This door closes the battery opening in the flat side of a narrow vehicle. It must lie flush, because racks pass close by, and needs no key. We build 300 a year.

Datum: lower front corner of the opening, on the outer face. The opening is 323 mm long and 234 mm high. Two pivot bushes of 8 mm diameter stand 32 mm back and 13 mm inside, one on the sill and one under the lintel. Each has a shoulder 2 mm thick and a neck 5 mm long. A stop of 8.5 mm diameter and 5 mm height stands on the sill, 45.25 mm back and 35 mm inside, and must hold the door at 90°.

A 20 N magnet under the lintel, 170 mm back, is set to touch the door's inner face. A bought pull clips into a 44 × 62 mm cut-out centred 161 mm back and 143 mm up. Within 55 mm of the front edge there is 45 mm of free depth. Further back, only 7 mm is free at the bottom.

The magnet calls for steel and the flush side for pivots behind the face. I use 3 mm S235, laser-cut, folded and powder-coated.

Battery hardware comes within 7 mm of the outer face along the bottom, so full-length folds are out. Only the first 49 mm are folded in, top and bottom, as two tabs 22 mm deep with 8.2 mm pivot holes. The lower tab's edge passes 9 mm beyond the pivot and meets the stop at 90°. A 3 mm relief separates the tabs from the flat panel. The pivot holes end 2.9 mm from the bend, too close to stay round if cut to size before folding: they are laser-cut at 5 mm and drilled to 8.2 mm after it. They are plugged for coating, since 0.08 mm of powder all round would leave only 0.04 mm of their 0.2 mm play on the bushes.

The panel is 318 × 228.5 mm. It stands on the lower bush's shoulder with 2 mm underneath. Above there is 3.5 mm, which leaves 1.5 mm of play at the upper shoulder for the bends and the welded opening.

The magnet sits 138 mm from the pivot and the pull 129 mm, so the door opens with about 21 N.

CAD program (OpenSCAD, mm):

```openscad
// Battery door.
//
// x runs inward from the outer face, y back from the vehicle's front, z up from the floor.
// The brief's datum, the opening's lower front corner, is at (0, 950, 48).

$fn = 96;

WIDTH = 420;
HEIGHT = 290;
SKIN = 2;
SHEET = 3;
PANEL = 4;
WALL = 6;
OUT = WIDTH / 2;  // outer face of a side plate
FLOOR_Z = 44;
FLOOR_TOP = FLOOR_Z + PANEL;
COVER_Z = HEIGHT - SKIN;
LINTEL_Z = COVER_Z - WALL;
DOOR_Y = [950, 1273];
DOOR_GAP = 2;
PIVOT_X = -197;
PIVOT_Y = 982;
DOOR_TAB = 22;
PULL_AT = [1111, 191];  // y, z and cut-out of the flush pull
PULL = [44, 62];
DOOR_PLAY = 1.5;  // up and down, for the tolerances of the bends and the welded opening
eps = 0.1;

DOOR_Z = [FLOOR_TOP + DOOR_GAP, LINTEL_Z - DOOR_GAP - DOOR_PLAY];
PIVOT_HOLE = 8.2;

front = DOOR_Y[0] + DOOR_GAP + 1;
back = DOOR_Y[1] - DOOR_GAP;
low = DOOR_Z[0];
high = DOOR_Z[1];
tab_end = PIVOT_Y + 20;

// A rectangle with rounded corners, its lower left corner at the origin.
module rounded(size, r) {
    offset(r = r) offset(delta = -r) square(size);
}

// The section of the bent sheet: a web with a tab at each end, bent to an inner radius of SHEET.
module folded() {
    height = high - low;
    intersection() {
        difference() {
            rounded([2 * DOOR_TAB, height], 2 * SHEET);
            translate([SHEET, SHEET])
                rounded([2 * DOOR_TAB, height - 2 * SHEET], SHEET);
        }
        square([DOOR_TAB, height]);
    }
}

// A box between two values of each coordinate.
module block(x, y, z) {
    translate([x[0], y[0], z[0]])
        cube([x[1] - x[0], y[1] - y[0], z[1] - z[0]]);
}

module door() {
    difference() {
        union() {
            translate([0, tab_end, low])
                rotate([90, 0, 0])
                    linear_extrude(tab_end - front)
                        folded();
            block([0, SHEET], [front, back], [low + 8, high - 8]);  // between the bend reliefs
            block([0, SHEET], [tab_end + SHEET, back], DOOR_Z);
        }
        // pivot holes, through both tabs
        translate([OUT + PIVOT_X, PIVOT_Y, low - eps])
            cylinder(d = PIVOT_HOLE, h = high - low + 2 * eps);
        // flush pull
        block([-eps, SHEET + eps],
              [PULL_AT[0] - PULL[0] / 2, PULL_AT[0] + PULL[0] / 2],
              [PULL_AT[1] - PULL[1] / 2, PULL_AT[1] + PULL[1] / 2]);
    }
}

door();
```
